In a platform's electric leg this piece closes the belt case and also passes the leg's thrust to the joint below. Datum: the leg's axis, x toward the motor.

- Below: a steel joint ring, 58 to 95 mm across, with a 65 mm pilot and four M8 threads on an 80 mm circle. The pattern starts at +30° on left legs and −30° on right ones. One piece must fit both.
- Above: a case 146 mm wide, round about the axis and ending at x = 220. Its pocket has a 55 mm radius at the axis and 40 mm at x = 153.
- Screws come down through the case: M8 at (−63, 0) and (0, ±63), M6 at (86, ±63) and (210, ±63).
- A belt strand passes x = 100 at y = 36.5. Its tension must be readable from below, and dust kept out.
- Thrust up to 14.6 kN, push or pull.
- 72 a year.

The thrust must cross from the case's wall, 55 mm from the axis, to a ring that ends at 47.5 mm. The wall backs only about half the circle, because the pocket opens toward the motor. With 11 mm of plate and a 1.5 mm boss, a push bends it to about 14,600/(π × 51) × 7.5/26 = 26 MPa. A pull runs from the joint's screws at 40 mm to the case's at 63 mm; with that lever of 23 mm it is about 80 MPa. Aluminium does that, milled from plate.

The boss fits the pocket with 0.1 mm of play and centres the case. On the other side a 64.85 mm spigot, 4 mm high, centres the joint.

Eight countersunk holes on the 80 mm circle hold both screw patterns, so there is no left and right version. Neighbouring countersinks keep almost 3 mm of metal between them, and flat heads stay out of the belt's way. The seven case screws find threads in the cover itself.

An M32 × 1.5 window at (100, 25) shows the strand and takes a plug.

CAD program (build123d, mm):

```python
"""Belt cover."""

from math import asin, cos, sin
from build123d import *

TWIST = 30  # from x to the joint's first screw, plus on a left leg and minus on a right
EDGE = 0.5  # lead-in chamfer
METRIC = {3: (0.5, 2.5, 3.4, 6.5, 5.5, 2.5), 4: (0.7, 3.3, 4.5, 8, 7, 3), 5: (0.8, 4.2, 5.5, 10, 8.5, 4), 6: (1, 5, 6.6, 11, 10, 5), 8: (1.25, 6.8, 9, 14, 13, 6), 10: (1.5, 8.5, 11, 17, 16, 8), 12: (1.75, 10.2, 13.5, 20, 18, 10)}
PITCH, CORE, CLEAR, CBORE, HEAD, HEX = ({d: row[k] for d, row in METRIC.items()} for k in range(6))
SUNK_HEAD = {6: 13.44, 8: 17.92}  # ISO 10642
YOKE_PILOT = 65
YOKE_PCD = 80
SPIGOT_H = 4
CASE_W = 146
CASE_END = 220
CASE_R = 8
POCKET_R = 55
POCKET_END_R = 40
POCKET_END = 153
COVER_T, COVER_BOSS, COVER_PLAY, COVER_SPIGOT = 11, 1.5, 0.1, YOKE_PILOT - 0.15
CASE_SUNK = [(-63, 0), (0, -63), (0, 63)]
CASE_PROUD = [(x, y) for x in (86, 210) for y in (-63, 63)]
WINDOW_AT, WINDOW_D = (100, 25), 32  # in the cover, under a strand of the belt
DOWN = (Align.CENTER, Align.CENTER, Align.MAX)


def turned(x, y, angle):
    v = Vector(x, y).rotate(Axis.Z, angle)
    return v.X, v.Y


def circle_of(diameter, count, start=0):
    return [turned(diameter / 2, 0, start + 360 * k / count) for k in range(count)]


def belt_loop(first, second, distance):
    """Two circles on the x axis and the tangents that join them."""
    lean = asin((first - second) / distance)
    a, b = (first * sin(lean), first * cos(lean)), (distance + second * sin(lean), second * cos(lean))
    with BuildSketch() as loop:
        with BuildLine():
            Line(a, b)
            ThreePointArc(b, (distance + second, 0), (b[0], -b[1]))
            Line((b[0], -b[1]), (a[0], -a[1]))
            ThreePointArc((a[0], -a[1]), (-first, 0), a)
        make_face()
    return loop.sketch


def case_outline():
    with BuildSketch() as outline:
        Circle(CASE_W / 2)
        Rectangle(CASE_END, CASE_W, align=(Align.MIN, Align.CENTER))
        fillet(outline.vertices().group_by(Axis.X)[-1], CASE_R)
    return outline.sketch


COVER_HOLES = circle_of(YOKE_PCD, 4, TWIST) + circle_of(YOKE_PCD, 4, -TWIST)  # one set for a left leg, one for a right

with BuildPart() as cover:
    extrude(case_outline(), COVER_T)
    extrude(belt_loop(POCKET_R - COVER_PLAY, POCKET_END_R - COVER_PLAY, POCKET_END), COVER_T + COVER_BOSS)
    Cylinder(COVER_SPIGOT / 2, SPIGOT_H, align=DOWN)
    chamfer(cover.edges().group_by(Axis.Z)[0], EDGE)
    with Locations(*[(x, y, COVER_T + COVER_BOSS) for x, y in COVER_HOLES]):
        CounterSinkHole(CLEAR[8] / 2, SUNK_HEAD[8] / 2, counter_sink_angle=90)
    for points, d in ((CASE_SUNK, 8), (CASE_PROUD, 6), ([WINDOW_AT], WINDOW_D)):
        with Locations(*points):
            Hole(d / 2)

result = cover.part
```
